Two box beams of 100 x 60 mm, with 5 mm walls and 10 mm outside corner radius, run the length of a small tracked crane's chassis, 100 mm side upright. Each open end needs closing against mud and stones. The beams are painted steel, work in rain, and get warm while the chassis is welded, so air must be able to leave and condensed water must find a way out. The ends carry no load beyond knocks. The crane is built 60 times a year, which makes 240 closures.

A plate welded on the tube's end survives knocks and paint ovens better than a plastic plug. I laser-cut it from 5 mm S355, as thick as the beam's wall. It measures 96 x 56 mm, 2 mm inside the tube's outline all round, so that the weld lies on a ledge and doesn't stand proud of the beam. Corners of 8 mm follow the tube's 10 mm. One 6 mm hole sits on the centreline, 8 mm above the beam's underside. It vents the beam during welding and drains it afterwards: its lower edge is level with the beam's inner floor, and the 3 mm of plate left under it lie on the beam's wall. With the hole only 6 mm higher, water could stand 6 mm deep, about a quarter of a litre in a beam 890 mm long, and rust it from inside.

The part in CadQuery (millimetres):

```python
"""Sill cap."""

import cadquery as cq

SILL_W = 60
SILL_H = 100
SILL_CAP_T = 5


result = (
    cq.Workplane("XY")
    .rect(SILL_W - 4, SILL_H - 4)
    .extrude(SILL_CAP_T)
    .edges("|Z")
    .fillet(8)
    # vent and drain, down to the sill's inner floor
    .cut(cq.Workplane("XY").center(0, 8 - SILL_H / 2).circle(6 / 2).extrude(SILL_CAP_T))
)
```
